Design the upper hinge fitting for an incubator's inner glass door. Its origin is the pane's upper hinge corner: x points away from the pane, y up, z from mid-glass toward the user.

The glass is 5 mm thick, with 6 mm fixing holes at (-13, -34) and (-13, -53). A soft 1 mm pad goes on each face and should be squeezed by 0.1 to 0.3 mm. The hinge axis is x = 0, z = 0. Above, a fixed bracket has a 6.2 mm hole on that axis through two 3 mm walls, the first from y = 5.7 and the second from y = 22.2.

The chamber's gasket begins at x = -19, and the front frame lies at z = -12.5. The outer door's gasket slides over the fitting's user side, so nothing may catch there.

The pane's 37 N at 251 mm and 50 N on its edge at 502 mm, over 612 mm between brackets, put 56 N sideways on the hinge. It is wiped with ethanol. The lower corner's fitting should share everything but the fixing holes. We need 2,000 upper fittings a year, and as many lower ones.

Four thousand mouldings a year repay a tool, and one piece can then be both clamp and hinge pin. Glass-filled nylon is stiff enough for the pin and can turn in the bracket without grease.

The pin is 6 mm thick and stands 19.5 mm out of the shoe, which takes it through the bracket's first wall and just into the second. With 56 N at the middle of the first wall, 3.8 mm from the pin's root, it sees 56 x 3.8 / 21.2 = 10 MPa.

The mould parts through the pin's axis, so the pin needs no draft. The body has 0.6° either way. The slot is 6.4 mm wide at the glass edge and 6.8 at its mouth, which gives the pads their squeeze. Cheeks of about 3 mm reach 18 mm over the glass and stop 1 mm short of the gasket.

Before drilling, the moulding is the same on both faces, so it fits the lower corner turned over. The two 3.4 mm holes are then drilled and countersunk on the user's side, where the door's gasket slides across.

The part in build123d (millimetres):

```python
"""Glass shoe. Clamps a corner of the pane between two pads; its pin runs along y from the corner.
It is countersunk on the side sunk (0: as moulded), over which the outer door's gasket slides."""

from build123d import *

GLASS_T = 5
SHOE_L, SHOE_T, SHOE_REACH, SHOE_WALL, SHOE_PIN, SHOE_HOLES = 62, 12.6, 18, 3.5, 6, [(-13, -34), (-13, -53)]
SHOE_SEAT = SHOE_T / 2 - 0.1  # the drafted cheek at the bolts
PAD = 1
PAD_SQUEEZE = 0.2
BRACKET_W = 20
LOW = (Align.CENTER, Align.CENTER, Align.MIN)
CUT = Mode.SUBTRACT
sunk = 1

with BuildPart() as shoe:
    for reach in (SHOE_WALL, -SHOE_REACH):
        with BuildSketch(Plane.YZ):
            with Locations(((SHOE_WALL - SHOE_L) / 2, 0)):
                RectangleRounded(SHOE_L + SHOE_WALL, SHOE_T, 2)
        extrude(amount=reach, taper=0.6)
    chamfer(shoe.edges().group_by(Axis.X)[0], 1.5)
    with BuildSketch(Plane.YZ):
        Rectangle(SHOE_L + 5, GLASS_T + 2 * (PAD - PAD_SQUEEZE) - 0.2, align=(Align.MAX, Align.CENTER))
    extrude(amount=-SHOE_REACH, taper=-0.6, mode=CUT)
    with Locations(Location((0, 1, 0), (-90, 0, 0))):
        Cylinder(SHOE_PIN / 2, BRACKET_W + 2, align=LOW)
    if sunk:
        with Locations(*[Location((x, y, sunk * SHOE_SEAT), (90 - 90 * sunk, 0, 0)) for x, y in SHOE_HOLES]):
            CounterSinkHole(1.7, 3.36, counter_sink_angle=90)

result = shoe.part
```
